In a steered robot wheel, this part joins the vertical steering shaft to the one-sided leg that holds the axle; 800 are needed a year. With heights from the axle and distances from the steering axis, the shaft ends in a 60 mm flange at height 114.5 with six M6 threads on a 48 mm circle and an 11.8 mm bore; the leg's top, 56 × 32 mm at height 104 with a 2 mm cover round its sides and far face, is centred 72 mm out, with M6 threads on 40 × 18 mm and two 6 mm dowels at ±11 mm, and four cores of up to 4 mm come up 80 mm out and must reach the bore. The tyre's top is at 100 and standing screw heads are at 117; an 8 mm pin, 44 mm from the axis opposite the leg and reaching down to 108, must stop the steering at 108° either way under 45 N m, while the wheel brings 429 N upwards on the axis and 300 N sideways at the floor, 100 mm below the axle.

Only 17 mm lie between tyre and screw heads. A 12 mm plate, from height 104 to 116, leaves 4 mm below and 1 mm above.

It is weakest at the leg's inner face, 56 mm out, where it is 60 mm wide. The moment there is 429 N × 56 mm + 300 N × 210 mm = 87 N m. Less the cable groove, the section has 1,290 mm³, so the stress is 67 MPa. Aluminium 6061-T6 yields near 275 MPa.

The groove is 8 mm wide and 9.3 mm deep. It leads the cores from a through slot above the leg to the shaft's bore, and its floor shields them from the tyre.

A 1.5 mm deep recess centres the shaft's flange. All screw heads are sunk 6 mm. Two ears of 50 mm radius meet the pin at 108°. Seats and pockets on both faces make it a milled part.

CAD program (build123d, mm):

```python
"""Top plate. z = 0 is its underside, 104 mm above the axle, and the leg lies toward -y; TOP_Z and SHAFT_Z count from the floor, 100 mm below the axle."""

import math
from functools import cache
from build123d import *

STEER_STOP = 108
CLEAR = {3: 3.4, 4: 4.5, 5: 5.5, 6: 6.6, 8: 8.4}
COUNTERBORE = {4: 8, 6: 11, 8: 14}
DOWEL_D = 6
LEAD_IN = 0.5
SEAL = (60, 75, 8)
STOP_PIN_R = 44
STOP_PIN_D = 8
SHAFT_Z = 214.5
SHAFT_SCREW_CIRCLE = 48
LEG_W = 56
LEG_T = 32
LEG_FACE = 56
LEG_COVER_T = 2
TOP_Z, TOP_T, TOP_HUB_D, TOP_EAR_R = 204, 12, 70, 50
LEG_MID = -LEG_FACE - LEG_T / 2
LEG_SCREWS = (40, 18)
LEG_DOWEL_X = 11
GROOVE_W = 8
GROOVE_DEEP = 9.3
CABLE_UP = 80
CORE_BEND = 12
BOTH = (1, -1)


def grid(width, height, x=0, y=0):
    return [(x + a * width / 2, y + b * height / 2) for a in BOTH for b in BOTH]


def ring(diameter, count, start=0):
    turns = [math.radians(start + 360 * k / count) for k in range(count)]
    return [(diameter / 2 * math.cos(t), diameter / 2 * math.sin(t)) for t in turns]


def pair(at, dx, dy=0):
    return [(at[0] + s * dx / 2, at[1] + s * dy / 2) for s in BOTH]


SHAFT_SCREWS = ring(SHAFT_SCREW_CIRCLE, 6)
LEG_DOWELS = [(LEG_DOWEL_X, 0), (-LEG_DOWEL_X, 0)]


def section(*outline):
    """A half section of (diameter, z) points, to be revolved about z."""
    return Face(Wire.make_polygon([(d / 2, 0, z) for d, z in outline]))


def tube(bore, outside, z0, z1):
    return section((bore, z0), (outside, z0), (outside, z1), (bore, z1))


def rims(builder, *wanted):
    """The round edges with these (diameter, z)."""
    circles = builder.edges().filter_by(GeomType.CIRCLE)
    return [e for e in circles if any(abs(2 * e.radius - d) < 0.01 and abs(e.arc_center.Z - z) < 0.01 and abs(e.normal().Z) > 0.99 for d, z in wanted)]


def corners(builder, *points):
    return [builder.vertices().sort_by_distance((*p, 0))[0] for p in points]


def facing(point, way):
    """A place whose z points that way."""
    return Plane(point, z_dir=way).location


TOP_REACH = LEG_FACE + LEG_T + LEG_COVER_T
TOP_GROOVE, TOP_SLOT = (-CABLE_UP, 0), (-CABLE_UP, CORE_BEND + GROOVE_W / 2 - CABLE_UP)
TOP_RECESS = TOP_Z + TOP_T - SHAFT_Z


@cache
def make_top_plate():
    """Its ears meet the stop pin a little past the steering range."""
    wide = LEG_W + 2 * LEG_COVER_T
    ear = math.radians(180 - STEER_STOP) - math.asin(STOP_PIN_D / 2 / STOP_PIN_R)

    def on_ears(radius):
        return pair((0, -radius * math.cos(ear)), 2 * radius * math.sin(ear))

    with BuildPart() as plate:
        with BuildSketch() as plan:
            right, left = on_ears(2 * TOP_EAR_R)
            Polygon((0, 0), left, (0, -2 * TOP_EAR_R), right, align=None)
            Circle(TOP_EAR_R, mode=Mode.INTERSECT)
            Circle(TOP_HUB_D / 2)
            Rectangle(wide, TOP_REACH, align=(Align.CENTER, Align.MAX))
            fillet(corners(plan, *pair((0, -TOP_REACH), wide)), 2 * LEG_COVER_T)
            fillet(corners(plan, *on_ears(TOP_HUB_D / 2), *pair((0, -math.sqrt(TOP_EAR_R**2 - wide**2 / 4)), wide)), 8)
            fillet(corners(plan, *on_ears(TOP_EAR_R)), 2)
        extrude(amount=TOP_T)
        revolve(tube(0, SEAL[0] + 0.05, TOP_T - TOP_RECESS, TOP_T), Axis.Z, mode=Mode.SUBTRACT)  # the shaft's pilot
        chamfer(rims(plate, (SEAL[0] + 0.05, TOP_T)), LEAD_IN)
        for (y0, y1), deep in ((TOP_GROOVE, GROOVE_DEEP), (TOP_SLOT, TOP_T)):
            with BuildSketch(Plane.XY.offset(TOP_T)):
                SlotCenterPoint((0, (y0 + y1) / 2), (0, y1), GROOVE_W)
            extrude(amount=-deep, mode=Mode.SUBTRACT)
        with Locations(*[facing((x, y, 0), (0, 0, -1)) for x, y in SHAFT_SCREWS], *[(x, y, TOP_T) for x, y in grid(*LEG_SCREWS, y=LEG_MID)]):
            CounterBoreHole(CLEAR[6] / 2, COUNTERBORE[6] / 2, 6)
        with Locations(*[(x, y + LEG_MID) for x, y in LEG_DOWELS]):
            Hole(DOWEL_D / 2 + 0.015)
        chamfer(rims(plate, (DOWEL_D + 0.03, 0)), LEAD_IN)
    return plate.part


result = make_top_plate()
```
